Two hinges of a prosthetic thumb have to be joined so that their axles stand square to each other, 21 mm apart. Design the short piece between them.

Take the first axle as datum and measure toward the second. Each hinge has a socket that faces the other hinge. It is 6.08 mm wide along its own axle and 4.08 mm the other way, with corners of 0.84 mm radius. Its floor lies 4.2 mm from its axle and its mouth 9.3 mm at the furthest; the mouth slopes, back to 6.7 mm on one wide side. A 1 mm pin crosses each socket parallel to that hinge's axle, 5.9 mm from it.

The worst loads come one at a time at the thumb's tip: 20 N, 94.5 mm from the first axle and turning about it, or 21 N, 73.5 mm from the second axle and turning about that. The piece gets sweaty and is handled daily. Twenty are needed each year.

Between the socket floors there are 21 − 2 × 4.2 = 12.6 mm, and that is the link's length. The two ends need the same 6 × 4 mm section, turned by 90°. A 6 mm square bar contains both, so it is sawn to length and each end is milled down to 4 mm in its own direction. The long edges of each end are then rounded to 0.8 mm, as sharp ones would foul the socket's corners. Twisting a flat bar through 90° in the 2.4 mm between the mouths would not work.

The flats run 0.38 mm past each mouth, which keeps their rounded roots out of the sockets. A full square of 1.6 mm remains in the middle.

The second load is the worse one. At the second mouth it bends the flat with 21 N × 83 mm = 1.7 N·m. On 15 mm³ that is about 115 MPa, easy for 7075-T6. Each end has its 1 mm cross hole and a 0.3 mm lead-in. Anodising protects it from sweat.

The model, in FreeCAD:

```python
"""Thumb link. A square bar whose two flat ends stand square to each other.."""

import FreeCAD as App
import Part
from FreeCAD import Vector

BELLOWS_L = 11.2
FITTING_T = 1.7
BRACKET_T = 2
SHOULDER = BELLOWS_L / 2 + FITTING_T
HALF_END = SHOULDER + BRACKET_T
BONE_W, BONE_H, BONE_EDGE, LEAD_IN = 6, 4, 0.8, 0.3  # section of the flat ends, with round edges
SEAT = 4.2
PIN_D, PIN_AT, FLAT_ROOT = 1, 5.9, 0.38  # the cross pin through socket and bar; the round root of a milled end
THUMB_LINK = 21
X, Y, Z = Vector(1, 0, 0), Vector(0, 1, 0), Vector(0, 0, 1)


def rounded_box(length, width, height, corner, radius, axis):
    """A box with its four edges along the axis rounded."""
    box = Part.makeBox(length, width, height, corner)
    edges = [e for e in box.Edges if abs(e.tangentAt(e.FirstParameter).dot(axis)) > 0.99]
    return box.makeFillet(radius, edges)


def bar(length, height):
    """A bar BONE_W wide with round edges, from x = SEAT on for so long."""
    return rounded_box(length, BONE_W, height, Vector(SEAT, -BONE_W / 2, -height / 2), BONE_EDGE, X)


def fork_place():
    """Where the next hinge lies on a link: its origin on the axle, its x back along the link."""
    return App.Placement(Vector(THUMB_LINK, 0, 0), App.Rotation(X, -90) * App.Rotation(Z, 180))


LINK_ENDS, LINK_SHOULDER = [App.Placement(), fork_place()], HALF_END + FLAT_ROOT


def flats(length):
    """What is milled off to leave an end BONE_H thick, with round roots: from x = SEAT on for so long."""
    return Part.makeCompound([
        rounded_box(length + 1, 2 * BONE_W, BONE_W, Vector(SEAT - 1, -BONE_W, z), FLAT_ROOT, Y)
        for z in (BONE_H / 2, -BONE_H / 2 - BONE_W)
    ])


end_length = HALF_END - SEAT
around_end = Part.makeBox(end_length, 2 * BONE_W, 2 * BONE_W, Vector(SEAT, -BONE_W, -BONE_W))
around_end = around_end.cut(bar(end_length, BONE_H))
pin_hole = Part.makeCylinder(PIN_D / 2, 2 * BONE_W, Vector(PIN_AT, -BONE_W, 0), Y)

link = bar(THUMB_LINK - 2 * SEAT, BONE_W)
for end in LINK_ENDS:
    for waste in (flats(LINK_SHOULDER - SEAT), around_end, pin_hole):
        link = link.cut(waste.transformed(end.toMatrix()))
link = link.removeSplitter()

end_edges = [
    e for e in link.Edges
    if min(abs(e.CenterOfMass.x - SEAT), abs(e.CenterOfMass.x - (THUMB_LINK - SEAT))) < 1e-4
]
link = link.makeChamfer(LEAD_IN, end_edges)

result = link
Part.show(result)
```
